- Holds the servo that swings a robotic hand's thumb, and must come out toward the palm together with it.
- Datum: the hand's middle plane, the front face of the frame's 4 mm back plate, and the sill of a window in that plate.
- The window is 31.2 mm wide and 11.3 high. Pilot holes for 2 mm tapping screws sit at ±18.3 mm, 2.8 above the sill.
- Servo shaft: upright, 7 mm to the thumb side, 7.5 in front of the plate. Its case is 23 × 12.2, centred 5.4 from the shaft toward the little finger. Its ears have holes 28 apart, and their upper faces lie 5 mm below the sill.
- Frame webs on either side stand 43 mm apart.
- The servo's lower end stands 2.3 mm deep in a well in the wrist, so servo and holder are lifted before they come forward.
- At stall the servo gives 0.27 N m. Near the ends of its travel its 12 mm crank then pulls sideways with 34 N, 17 mm in front of the plate.
- 200 a year, indoors.

The servo has to leave forward with its holder, so the holder is a shelf open at the front. I print it in nylon powder; 200 a year doesn't pay for a mould.

The shelf is 42 mm wide and 5 thick, filling the height between ears and sill. The servo enters from below and its ears bear on the underside, held by screws in 1.6 mm pilot holes. The 23.6 mm opening leaves 0.3 mm at each end of the case.

Behind the servo only 1.1 mm of shelf remains. A bar above it, 3 mm high, joins the two arms and also reaches 3 mm into the plate's window, where it rests on the sill and takes the weight. The window leaves 8.3 mm above it, enough to lift the servo out of its well.

Two upright tabs, 4 mm thick, take the screws into the plate. They are 36.6 mm apart, so the crank's pull draws one off the plate and presses the other against it with about 34 × 17 / 36.6 = 16 N. Each also takes half the pull sideways, 17 N, which makes about 23 N together.

The part in build123d (millimetres):

```python
"""Swing cradle. It carries the swing servo, and comes out with it toward the palm.

x runs from the hand's middle plane toward the little finger, y toward the palm, z up.
The front face of the back plate is at y = -1, and the sill of its window at z = 90.7.
"""

from build123d import *

GAP = 0.25  # at each end of the bar in the plate's window, and beside a finger's knuckle mount
SEAT_PLAY = 0.3  # round a servo, and between shoulders
LEAD_IN, SMALL_LEAD_IN = 0.4, 0.3
CLEAR = {2: 2.3, 3: 3.4}  # clearance holes by thread
PILOT = 1.6  # for 2 mm thread-forming screws
SERVO_LENGTH = 23
SERVO_WIDTH = 12.2
SERVO_MIDDLE = (SERVO_LENGTH - SERVO_WIDTH) / 2
EAR_Z = 18.5
EAR_THICKNESS = 2
EAR_PITCH = 28
EAR_HOLES = [SERVO_MIDDLE - EAR_PITCH / 2, SERVO_MIDDLE + EAR_PITCH / 2]
HORN_FACE = 33.8
LEAD_EXIT = (-SERVO_WIDTH / 2, 0, 3.2)
SERVO_SHIFT, LEAD_NOTCH = 4, (2, 3.8)  # a servo enters a closed window this far aside, where a notch (deep, wide) passes its lead
FINGER_PITCH = 22.5
LONG = 43
SHORT = 34
MOUNT_WIDTH = 9
LONG_ROD = 57
SHORT_ROD = 30
BUSH_LENGTH = 3.6
EAR_FACE = MOUNT_WIDTH / 2 + GAP
LOW_SHAFT_Y, HIGH_SHAFT_Y = -12.5, -9
FINGERS = {
    "middle": (-0.5 * FINGER_PITCH, 173, LONG, 1, LONG_ROD, 4),
    "ring": (0.5 * FINGER_PITCH, 167, LONG, -1, LONG_ROD, 3),
    "index": (-1.5 * FINGER_PITCH, 168, LONG, -1, SHORT_ROD, 31),
    "little": (1.5 * FINGER_PITCH, 163, SHORT, 1, SHORT_ROD, 1),
}
PLATE_Y = (-5, -1)
RIB_EDGE = 3
RIB, SHELF, SERVO_SHOULDER = 4, 5, 4  # thickness of rib and shelf, and how far they reach past a servo's shaft
PLATE_HALF = 21
CRADLE_SCREW_Z, CRADLE_SPIGOT = 93.5, 3
SWING_SHAFT = (-7, 6.5)
BRACKET_Z = (76, 99)
LOW = (Align.CENTER, Align.CENTER, Align.MIN)
X, Y, Z = Vector(1, 0, 0), Vector(0, 1, 0), Vector(0, 0, 1)


def facing(point, way):
    """The place whose z axis points that way."""
    return Plane(Vector(point), z_dir=Vector(way)).location


def finger_servo(name):
    """Place of a finger's servo: the two inner ones hang low, the two outer ones lie above them."""
    x, z, _, side, rod, _ = FINGERS[name]
    low = rod == LONG_ROD
    base = x + side * (EAR_FACE - BUSH_LENGTH - HORN_FACE)
    return Plane((base, LOW_SHAFT_Y if low else HIGH_SHAFT_Y, z - rod), x_dir=-Z if low else Y, z_dir=X * side)


SWING_SERVO = Plane((*SWING_SHAFT, BRACKET_Z[1] - HORN_FACE))
EAR_TOP = EAR_Z + EAR_THICKNESS
RIB_STEP = EAR_Z - finger_servo("index").origin.X  # x of the seat of an upper servo's ears
RIB_INNER, SHELF_Z = RIB_STEP - RIB, SWING_SERVO.origin.Z + EAR_TOP
CRADLE_SCREWS = [(s * (RIB_INNER + PLATE_HALF) / 2, CRADLE_SCREW_Z) for s in (-1, 1)]


def block(x, y, z, mode=Mode.ADD):
    """A box between three pairs of limits."""
    with Locations((sum(x) / 2, sum(y) / 2, sum(z) / 2)):
        Box(abs(x[1] - x[0]), abs(y[1] - y[0]), abs(z[1] - z[0]), mode=mode)


def about(middle, size):
    return (middle - size / 2, middle + size / 2)


def bore(mouth, way, diameter, depth, lead_in=0.0):
    """A flat-bottomed hole from its mouth inward."""
    with Locations(facing(mouth, way)):
        Cylinder(diameter / 2, depth, align=LOW, mode=Mode.SUBTRACT)
        if lead_in:
            Cone(diameter / 2 + lead_in, diameter / 2, lead_in, align=LOW, mode=Mode.SUBTRACT)


def servo_seat(servo, face, way, depth, aside=Vector()):
    """The window for a servo's case and the pilot holes for its ears, which bear at that height.
    A window that the lead must pass is wider toward aside, and notched there beside the pilot hole."""
    shift = SERVO_SHIFT * servo.y_dir.dot(aside)
    window = (SERVO_LENGTH + 2 * SEAT_PLAY, SERVO_WIDTH + 2 * SEAT_PLAY + abs(shift))
    with Locations(servo.location * Pos(SERVO_MIDDLE, shift / 2, face + way * depth / 2)):
        Box(*window, depth, mode=Mode.SUBTRACT)
    if shift:
        with Locations(servo.location * Pos(LEAD_EXIT[0] - SEAT_PLAY, shift, face + way * depth / 2)):
            Box(2 * LEAD_NOTCH[0], LEAD_NOTCH[1], depth, mode=Mode.SUBTRACT)
    mouth = Plane(servo.from_local_coords((SERVO_MIDDLE, shift / 2, face)), x_dir=servo.x_dir, z_dir=servo.z_dir * way)
    extrude(mouth * Face.make_rect(*[side + 2 * SMALL_LEAD_IN for side in window]), SMALL_LEAD_IN, taper=45, mode=Mode.SUBTRACT)
    for x in EAR_HOLES:
        bore(servo.from_local_coords((x, 0, face)), servo.z_dir * way, PILOT, depth, SMALL_LEAD_IN)


back, top = PLATE_Y[1], SHELF_Z + SHELF
with BuildPart() as cradle:
    block(about(0, 2 * PLATE_HALF), (back, SWING_SHAFT[1] + SERVO_SHOULDER), (SHELF_Z, top))
    # A spigot lies on the sill of the plate's window
    block(about(0, 2 * (RIB_INNER - GAP)), (back - CRADLE_SPIGOT, back + 1), (top, top + CRADLE_SPIGOT))
    chamfer(cradle.edges().group_by(Axis.Y)[0], LEAD_IN)
    for x, z in CRADLE_SCREWS:
        block(about(x, PLATE_HALF - RIB_INNER), (back, back + RIB), (top, z + RIB_EDGE))
        bore((x, back, z), Y, CLEAR[2], RIB)
    servo_seat(SWING_SERVO, EAR_TOP, 1, SHELF)

result = cradle.part
```
